A hydraulic cylinder's rod swings on this pin in the arm of an underwater vehicle, and loads it with up to 14.8 kN in either direction. The pin passes through two 12 mm aluminium fork plates with reamed 30 mm holes, 54.4 mm over their outer faces, and between them through the bushes of a 26 mm wide eye, whose 2 mm flanges have 0.2 mm of play on each side. It must come out from one side with hand tools after months in the sea, and must not clamp the fork on the eye. Production takes 24 a year.

A plain headed pin, secured at the other end by a washer and screw, comes out from one side. I turn it from 316 bar. Fitted dry, it would seize, since the aluminium corrodes beside it and the oxide fills the holes' clearance, so the shank must be coated with marine grease each time it goes in.

The shank is 29.95 mm, a slip fit in the fork. The screw's thread reaches past one shear plane, where 7.4 kN over 626 mm² gives 12 MPa. Bending between fork and eye gives 7.4 kN × 14.7 mm / 2,650 mm³ = 41 MPa, so the diameter has ample margin.

The length matters more. The shank is 54.3 mm, 0.1 mm less than the fork, so the washer bears on the plate and the pin can't rattle endwise. Tightening can close the fork by only that 0.1 mm, and the eye keeps its freedom.

The head is 38 mm across and 3.5 mm thick. The M10 thread is 22 mm deep. A 1 mm bevel on the end leads the pin through the bushes.

CAD program (FreeCAD, mm):

```python
"""Eye pin."""

import math
import FreeCAD as App
import Part
from FreeCAD import Vector

Z = Vector(0, 0, 1)
PITCH = {10: 1.5}
CORE = {10: 8.5}
play = 0.2  # end play of a pivot, each side
pin_short = 0.1  # a headed pin ends inside its fork: its washer bears on the plate, and can't draw the fork in by more than half the end play
slip = 0.05  # what a running or slip fit takes off the shaft
plate_t = 12
flange_t = 2
ram_pin_d = 30
eye_t = 26
eye_half = eye_t / 2 + flange_t + play
fork_half = eye_half + plate_t


def turn(section):
    """Revolves a half section of (radius, z) about z."""
    points = [Vector(r, 0, z) for r, z in section]
    half = Part.Face(Part.makePolygon(points + points[:1]))
    return half.revolve(Vector(0, 0, 0), Z, 360)


def tap(shape, point, along, size, depth):
    """A blind thread, at its major diameter, with the tap drill's hole beyond it."""
    thread = Part.makeCylinder(size / 2, depth, point, along)
    core = Part.makeCylinder(CORE[size] / 2, depth + math.ceil(2 * PITCH[size]), point, along)
    return shape.cut(thread).cut(core)


d, grip, screw = ram_pin_d, 2 * fork_half, 10  # diameter, grip, screw
r, end = (d - slip) / 2, pin_short - grip
pin_section = [(0, end), (r - 1, end), (r, end + 1), (r, 0), (d / 2 + 4, 0), (d / 2 + 4, 2.5), (d / 2 + 3, 3.5), (0, 3.5)]

pin = turn(pin_section)
pin = tap(pin, Vector(0, 0, end), Z, screw, 2 * screw + 2)

result = pin.removeSplitter()
Part.show(result)
```
